Two upright inner walls stiffen the welded pedestal of a rock breaker and hold the ends of two horizontal shelves that carry its swing cylinders; 60 are needed a year. Measured from the front wall's inner face and the base plate's top, the rear wall is at 725 mm, the deck's underside at 830 mm, and the shelves' ends meet the wall from 0 to 250 mm back, at heights of 247 to 287 mm and 543 to 583 mm. The cylinders can load one wall with 98 kN fore and aft, reversing with each swing, in damp air inside the pedestal.

The wall works in its own plane, so a flat plate is enough: S355, 15 mm thick, laser cut and welded. It fills the space of 725 × 830 mm, which lets its edges set the front and rear walls square during welding.

A 340 mm round opening is cut with its centre 470 mm back and 415 mm up. Its front edge is at 300 mm, 50 mm behind the shelves' ends, so their welds lie on whole plate.

The weakest section is the upright line through the opening: 98,000 / ((830 − 340) × 15) = 13 MPa. Strength therefore leaves much in hand, even with the load reversing. The opening is round, with no corner where a crack could start. No edge needs machining, because every joint is a weld.

The model, in FreeCAD:

```python
"""Bulkhead. x runs back and y up; the front wall's inner face is at x = 390, the base plate's top at y = 50."""

import FreeCAD as App
import Part
from FreeCAD import Vector

FRONT = 360
REAR = 1130
HEIGHT = 930
SLAB_T, FRONT_T, WALL_T = 50, 30, 15
MID = HEIGHT / 2


def make_bulkhead():
    x0, x1 = FRONT + FRONT_T, REAR - WALL_T
    y0, y1 = SLAB_T, HEIGHT - SLAB_T
    plate = Part.makeBox(x1 - x0, y1 - y0, WALL_T, Vector(x0, y0, 0))
    hole = Part.makeCylinder(340 / 2, WALL_T + 2, Vector(860, MID, -1))
    return plate.cut(hole)


result = make_bulkhead()
Part.show(result)
```
